A cabinet's cooling fan sticks out of its rear wall and needs a guard that lets air in but keeps fingers and falling sparks away. 60 a year.

Heights are above the floor, depths from the wall. The fan is 172 mm across and 51 mm deep, centred at 540 mm, with a 144 mm opening. Two flat end plates stand 690 mm apart; above 502 mm their rear edge is 148.5 mm from the wall and their top is at 644 mm. The guard is welded between them. A sloping skirt is welded to the same plates and covers the guard's rear face from 501 mm down. Four fixing lugs, 3 mm thick, are welded to its top and bottom, near heights of 644 and 112 mm. Another hood begins at 646 mm.

The guard is a shallow channel of 1.5 mm DC01: a rear face 532 mm high and two legs that reach back to the wall, folded with an inside radius of 2 mm. The legs stiffen the long sheet and give the lugs something to be welded to. At 148.5 mm deep it leaves about 95 mm of free space behind the fan.

The air can only enter above the skirt, so the grille lies between 515 and 633 mm. It has 48 by 10 square holes of 9 mm at a pitch of 12 mm. They open 480 × 81 = 38,900 mm², 2.4 times the fan's 16,300, so part of them may clog with dust before the fan starves. A 9 mm square hole can let a finger in up to the knuckle, for which ISO 13857 asks 25 mm to the danger; the fan is about 95 mm away. Small sparks can pass, but the solid top leg stops those that fall from above.

With 480 equal holes the sheet is punched, then folded.

The part in build123d (millimetres):

```python
"""Lower hood. Drawn on its end: y is the height above the floor, the wall is at x = 938.48 with the hood's depth toward -x, and z runs from one end plate to the other."""

from collections import namedtuple
from build123d import *

SHEET, SHEET_BEND = 1.52, 2
CAB_BACK = 940
CAB_NEAR = 673
CAB_FAR = 1366
HOOD_BACK = 790
HOOD_SPLIT = 644
GRILLE_PITCH, GRILLE_HOLE = 12, 9
LOWER_GRILLES = [(346, 574, 48, 10)]
HOOD_FLOOR = 112
EZ = Vector(0, 0, 1)
CUT = Mode.SUBTRACT


def polygon(points, radius=0):
    with BuildSketch() as shape:
        with BuildLine():
            Polyline(*points, close=True)
        make_face()
        if radius:
            fillet(shape.vertices(), radius)
    return shape.sketch


def shifted(points, by):
    """An open polyline moved to its left."""
    points = [Vector(p) for p in points]
    normals = [EZ.cross((b - a).normalized()) for a, b in zip(points, points[1:])]
    moved = [p + (a + b) * (by / (1 + a.dot(b))) for p, a, b in zip(points, normals[:1] + normals, normals + normals[-1:])]
    return [(p.X, p.Y) for p in moved]


Panel = namedtuple("Panel", "line length openings thick bend", defaults=((), SHEET, SHEET_BEND))
MID = SHEET / 2
CAB_WIDE = CAB_FAR - CAB_NEAR
CAB_INSIDE = CAB_WIDE - 2 * SHEET
BACK_OUT = CAB_BACK - SHEET


def leg_plane(panel, leg):
    a, b = (Vector(p) for p in panel.line[leg : leg + 2])
    return Plane(a, x_dir=b - a, z_dir=(b - a).cross(EZ))


def grille_fields(grilles, top):
    """Each grille's middle on its leg, and its counts down and along."""
    return [((top - MID - z, CAB_INSIDE - along), rows, columns) for along, z, columns, rows in grilles]


def grille(grilles, top):
    hole = Face.make_rect(GRILLE_HOLE, GRILLE_HOLE)
    return Sketch([Pos(*middle) * place * hole for middle, *counts in grille_fields(grilles, top) for place in GridLocations(GRILLE_PITCH, GRILLE_PITCH, *counts).local_locations])


def lower_hood():
    return Panel([(BACK_OUT, HOOD_SPLIT - MID), (HOOD_BACK + MID, HOOD_SPLIT - MID), (HOOD_BACK + MID, HOOD_FLOOR + MID), (BACK_OUT, HOOD_FLOOR + MID)], CAB_INSIDE, [(1, grille(LOWER_GRILLES, HOOD_SPLIT))])


panel = lower_hood()

half = panel.thick / 2
with BuildPart() as sheet:
    with BuildSketch() as profile:
        sides = {side: shifted(panel.line, side * half) for side in (1, -1)}
        add(polygon(sides[-1] + sides[1][::-1]))
        for k in range(1, len(panel.line) - 1):
            a, b, c = (Vector(p) for p in panel.line[k - 1 : k + 2])
            for side, points in sides.items():
                inside = side * (b - a).cross(c - b).Z > 0
                fillet(profile.vertices().sort_by_distance((*points[k], 0))[0], panel.bend + (0 if inside else panel.thick))
    extrude(amount=panel.length, dir=EZ)
    for leg, opening in panel.openings:
        extrude(leg_plane(panel, leg).offset(-half - 0.1) * opening, panel.thick + 0.2, dir=leg_plane(panel, leg).z_dir, mode=CUT)

result = sheet.part
```
